Two identical pieces close the top of a drilling bucket that is lowered through water and mud, 80 a year. From the bucket's axis, the shell below them has an outer radius of 970 mm, a 360 mm post stands on them and brings in 200 kN m, four 40 mm ribs run out from it over them on the diagonals to 880 mm, a 40 mm stiffener lies underneath along their joint as far as 715 mm either way, and at one end of the joint a 40 mm thick latch lever passes through and sweeps from 725 to 847 mm. Water must escape as the bucket sinks, and a 60 mm hinge pin with an 80 mm head has to be passed in from above to the bucket's foot.

Each piece is a half disc of S355, 970 mm in radius and 20 mm thick, plasma-cut. The straight edges meet over the stiffener, which backs the joint. The torque is most concentrated round the post, where without the ribs' help it gives 200 kN m / (2π x 0.18² x 0.02) = 49 MPa of shear.

One 220 mm hole, 620 mm from the axis, does two jobs. It lets water out, and it is wide enough for the hinge pin on a long gripper, as the hinge is beyond arm's reach. It lies midway between two ribs and well out from the post, where the shear is lower.

The lever needs a slot on the joint, from 725 to 850 mm. Each half has 21 mm of its width, so the lever has 1 mm on either side. The slot is cut at both ends of the straight edge, though only one end is used. That way the same piece serves for both halves with either face up. One slot would also do, as a flat plate can be turned over for the other half, but then the welder has to mind which face is up.

CAD program (OpenSCAD, mm):

```openscad
// Bucket top.

$fn = 96;

WEB = 20;
NARROW_GAP = 42;
BUCKET_R = 970;

LID_HOLE = 620;
SLOT_X = -850;
SLOT_END = -725;

slot_width = SLOT_END - SLOT_X;
slot_centre = (SLOT_X + SLOT_END) / 2;

module half_disc(r) {
    intersection() {
        circle(r = r, $fn = 720);
        translate([-r, 0])
            square([2 * r, r]);
    }
}

linear_extrude(height = WEB)
    difference() {
        half_disc(BUCKET_R);

        for (x = [slot_centre, -slot_centre])
            translate([x, 0])
                square([slot_width, NARROW_GAP], center = true);

        translate([0, LID_HOLE])
            circle(d = 220, $fn = 360);
    }
```
